- Encloses a brittle ring magnet in an air cylinder's piston, passes the clamp load of the piston nut and lands on the rear end stop.
- Datum: the floor of the piston's pocket. The magnet, 18 × 12 × 2 mm, lies on it and is flush with the piston's rear face.
- A 5.97 mm stud passes through. An O-ring recess 8 mm wide at its mouth lies in the pocket floor round the stud.
- An M6 nut, 10 mm across flats, presses with 3.75 kN.
- The stop is a ring, 12.5 mm inside and 19 mm outside, in a 20 mm recess. It must be met at 4.7 mm with up to 2 kN.
- Switches outside the cylinder read the magnet's field, which must not be short-circuited.
- Yearly quantity 5,000.

The clamp load has to bypass the magnet, so the part is a hub with a disc. I turn it from stainless 303, which is practically non-magnetic; plain steel would draw the field away from the switches.

The hub is 11.8 mm wide and 2.2 mm high. It passes through the magnet, closes the O-ring recess and holds the disc 0.2 mm clear of the magnet.

The disc brings the total height to 4.7 mm. At 19.4 mm diameter it covers the whole stop ring and still enters the 20 mm recess.

The stop pushes about 2 mm outside the hub's edge. Bending there is 2,000 × 2/(π × 11.8) = 108 N·mm per mm, and a 2.5 mm disc sees 6 × 108/2.5² ≈ 100 MPa, which 303 carries. The edges of both end faces have 0.2 mm chamfers.

The part in CadQuery (millimetres):

```python
"""Magnet cover."""

import cadquery as cq

SEAT_D = 20
PISTON_EDGE = 0.2
MAGNET_BORE = 12
MAGNET_THICK = 2
MAGNET_PLAY = 0.2  # so that the nut never clamps the brittle magnet
COVER_D = SEAT_D - 0.6  # enters the rear cushion's seat
COVER_THICK = 2.5
COVER_HUB = MAGNET_THICK + MAGNET_PLAY
COVER_HUB_D = MAGNET_BORE - MAGNET_PLAY
STUD_THREAD = 6

# The hub carries the nut's clamp past the magnet, and the disc lands on the rear cushion
cover = (
    cq.Workplane("XY")
    .circle(COVER_HUB_D / 2)
    .extrude(COVER_HUB)
    .faces(">Z")
    .workplane()
    .circle(COVER_D / 2)
    .extrude(COVER_THICK)
    .faces(">Z")
    .workplane()
    .hole(STUD_THREAD)
    .faces("<Z or >Z")
    .edges()
    .chamfer(PISTON_EDGE)
)

result = cover
```
